A 12-slot servo stator needs its inner iron as a stack 170 mm long, and this is one sheet of it. All radii are from the motor's axis.

1. The rotor is 125 mm across and runs with 1 mm of air all round.
2. Twelve finished coils, with openings 18.5 mm wide, go on from outside. 0.5 mm of insulation lies between coil and iron on each side.
3. A yoke ring then slides over along the axis. Its twelve notches are 17.2 mm wide, with floors at radius 89.58.
4. End insulators have pegs of 3.4 to 3.8 mm at radius 77, on each tooth's centre line.
5. Field frequency is up to 167 Hz.
6. 680,000 sheets a year, from a press that makes one piece a stroke.

The coils come from outside, so the teeth must be open there and joined at the bore. The sheet is a star of twelve straight teeth, 17 mm wide, out to radius 89.5. That leaves 0.25 mm a side inside coil and insulation, and 0.1 mm a side in the yoke's notches.

Thin bridges join the teeth round the 127 mm bore. They also short flux from tooth to tooth, so they are only 1.1 mm thick at the middle. At equal flux density that is a fifteenth of what a 17 mm tooth carries, and they saturate. One closed piece also keeps the bore round while stacking.

The material is M400-50A, 0.5 mm thick to hold down eddy loss. One compound stroke cuts bore, outline and the twelve 4 mm peg holes, so they stay concentric in every sheet.

The model, in FreeCAD:

```python
"""Tooth lamination."""

import FreeCAD as App
import Part
from FreeCAD import Vector

LAMINATION = 0.5
SLOTS = 12
STATOR_BORE = 127
SLOT_STEP = 360 / SLOTS
TOOTH_W, TOOTH_ROOT, TOOTH_END = 17, 66, 89.5
BRIDGE_T, BRIDGE_W = 1.1, 3
PEG_R = 77
PEG_HOLE = 4


def turned(point, angle):
    return App.Rotation(Vector(0, 0, 1), angle).multVec(Vector(*point))


def tooth_outline():
    """The star of teeth, joined at the bore by thin bridges that saturate."""
    tooth = [(TOOTH_ROOT, -TOOTH_W / 2), (TOOTH_END, -TOOTH_W / 2), (TOOTH_END, TOOTH_W / 2), (TOOTH_ROOT, TOOTH_W / 2)]
    tooth += [turned((STATOR_BORE / 2 + BRIDGE_T, side * BRIDGE_W / 2), SLOT_STEP / 2) for side in (-1, 1)]
    return [turned(p, k * SLOT_STEP) for k in range(SLOTS) for p in tooth]


outline = tooth_outline()
lamination = Part.Face(Part.makePolygon(outline + outline[:1])).extrude(Vector(0, 0, LAMINATION))

holes = [Part.makeCylinder(STATOR_BORE / 2, LAMINATION)]
for k in range(SLOTS):
    holes.append(Part.makeCylinder(PEG_HOLE / 2, LAMINATION, turned((PEG_R, 0), k * SLOT_STEP)))

result = lamination.cut(holes)
Part.show(result)
```
